- Body of a small servo motor: holds the stator, joins both end shields, carries away up to 35 W. 3,000 a year.
- Datum: front end, z rearward; x points to the power connector. The rear shield's joint face is at z = 112.5 mm.
- Stator: 49.95 mm across, z = 8.5 to 83.5, cemented in; winding and leads behind it.
- End shields: spigots 49.96 mm (front) and 48.96 mm (rear), 5 mm long, with O-rings. Four M2.5 screws run the full length at x ±24.5, y ±15.1, pulling up to 1.6 kN each.
- Four mounting-screw heads, 7.9 mm, on a 47.14 mm square at the front, reached from behind.
- Connector: axis at z = 93.0; flange 28.6 mm square, body behind it 20.9 mm; M2.5 screws on a 23 mm square reach 3 mm deep.
- An M3 earth lug inside, fitted through the open rear.
- Wash-down, IP65; complete motor under 1.8 kg.

The outline is constant from end to end, so I extrude it in 6063 and saw it to length. It is light and conducts heat well. The section has four flats 57.4 mm apart, with a 5 mm radius channel along each corner for the mounting screws. Each flat is 31.6 mm wide between its rounded corners, enough for the connector's flange.

One chucking bores 50 mm for the stator and front spigot, up to a shoulder at 83.5 mm, then 49 mm to the rear. The shoulder sets the stator's depth. The wall is 3.7 mm at the flats. The four screws together press about 840 mm² with 6.4 kN, or 7.6 MPa.

The connector's port is 21.5 mm. Its screw holes are blind, with about 0.8 mm left under the drill's point, so no thread leads water past the gasket. The earth screw's seat lies in a solid corner and leans 45 degrees toward the open rear, where a driver can reach it.

CAD program (OpenSCAD, mm):

```openscad
// Housing.

$fn = 96;

FLANGE_T = 6.98;
// across the flats; half a flat's width; its corners; the channel
BODY = 57.4;
LOBE = 19;
LOBE_R = 3.2;
CHANNEL_R = 5;
HOUSING_END = 119.5;
HOUSING_L = HOUSING_END - FLANGE_T;
LEAD_IN = 0.5;
BREAK = 0.3;
FRONT_BORE = 50;
REAR_BORE = 49;
TIE_X = 24.5;
TIE_Y = 15.1;
TIE_HOLE = 3;
// the seat leans toward the housing's open rear end
EARTH_R = 26.4;
EARTH_AT = 238;
EARTH_Z = 108.7;
EARTH_TILT = 45;
EARTH_SEAT_D = 6.35;
EARTH_TAP = 6.4;
EARTH_DRILL = 7.2;
THREADS = [[2, 1.6], [2.5, 2.05], [3, 2.5]];  // diameter, tap drill
SCREW = 2.5;
EARTH_SCREW = 3;
STACK_Z = 15.5;
LAMINATIONS = 150;
LAMINATION_T = 0.5;
STACK_L = LAMINATIONS * LAMINATION_T;
STACK_END = STACK_Z + STACK_L;
POWER_Z = 100;
SHELL_HOLES = 23;
PORT_D = 21.5;
PORT_DEPTH = 7.5;
SHELL_TAP = 4.3;
SHELL_DRILL = 5;
eps = 0.01;

front = FRONT_BORE / 2;
rear = REAR_BORE / 2;
shoulder = STACK_END - FLANGE_T;
flare = LEAD_IN * tan(30);

// A rounded bar between two opposite flats, with its rear edge broken.
module bar(x, y) {
    hull() {
        linear_extrude(HOUSING_L - BREAK)
            offset(r = LOBE_R)
                square([x - 2 * LOBE_R, y - 2 * LOBE_R], center = true);
        linear_extrude(HOUSING_L)  // the seam to the rear plate
            offset(r = LOBE_R - BREAK)
                square([x - 2 * LOBE_R, y - 2 * LOBE_R], center = true);
    }
}

// The body: four flats, with a channel along each corner for the mounting screws.
module lobed() {
    channel = LOBE + CHANNEL_R;
    bar(2 * LOBE, BODY);
    bar(BODY, 2 * LOBE);
    difference() {
        translate([-channel, -channel, 0])
            cube([2 * channel, 2 * channel, HOUSING_L]);
        for (x = [-channel, channel], y = [-channel, channel])
            translate([x, y, 0]) {
                translate([0, 0, -eps])
                    cylinder(r = CHANNEL_R, h = HOUSING_L + 2 * eps);
                translate([0, 0, HOUSING_L - BREAK])
                    cylinder(r1 = CHANNEL_R, r2 = CHANNEL_R + BREAK + eps, h = BREAK + eps);
            }
    }
}

// A blind tapped hole from z = 0 downward, with the drill's point.
module tapped_hole(d, tap_depth, drill_depth) {
    core = lookup(d, THREADS) / 2;
    rotate_extrude()
        polygon([
            [0, eps], [d / 2, eps], [d / 2, -tap_depth], [core, -tap_depth],
            [core, -drill_depth], [0, -drill_depth - core / tan(59)]
        ]);
}

// A receptacle's port through the wall on the +x side, and its four blind tapped holes.
module receptacle_port(z) {
    translate([BODY / 2, 0, z])
        rotate([90, 0, 90]) {
            translate([0, 0, -PORT_DEPTH])
                cylinder(d = PORT_D, h = PORT_DEPTH + eps);
            for (x = [-1, 1], y = [-1, 1])
                translate([x * SHELL_HOLES / 2, y * SHELL_HOLES / 2, 0])
                    tapped_hole(SCREW, SHELL_TAP, SHELL_DRILL);
        }
}

// In the solid corner of a lobe: z points out through the rear end.
module earth_seat(z = EARTH_Z) {
    rotate([0, 0, EARTH_AT])
        translate([EARTH_R, 0, z])
            rotate([0, -EARTH_TILT, 0]) {
                cylinder(d = EARTH_SEAT_D, h = 2 * EARTH_SEAT_D);
                tapped_hole(EARTH_SCREW, EARTH_TAP, EARTH_DRILL);
            }
}

// stator seat up to its shoulder, then the room for the leads
module bore() {
    rotate_extrude($fn = 192)
        polygon([
            [0, -eps], [front + 2 * flare, -eps], [front + 2 * flare, 0],
            [front, 2 * LEAD_IN], [front, shoulder], [rear, shoulder],
            [rear, HOUSING_L - 2 * LEAD_IN], [rear + 2 * flare, HOUSING_L],
            [rear + 2 * flare, HOUSING_L + eps], [0, HOUSING_L + eps]
        ]);
}

difference() {
    lobed();
    for (x = [-TIE_X, TIE_X], y = [-TIE_Y, TIE_Y])
        translate([x, y, -eps])
            cylinder(d = TIE_HOLE, h = HOUSING_L + 2 * eps);
    bore();
    receptacle_port(POWER_Z - FLANGE_T);
    earth_seat(EARTH_Z - FLANGE_T);
}
```
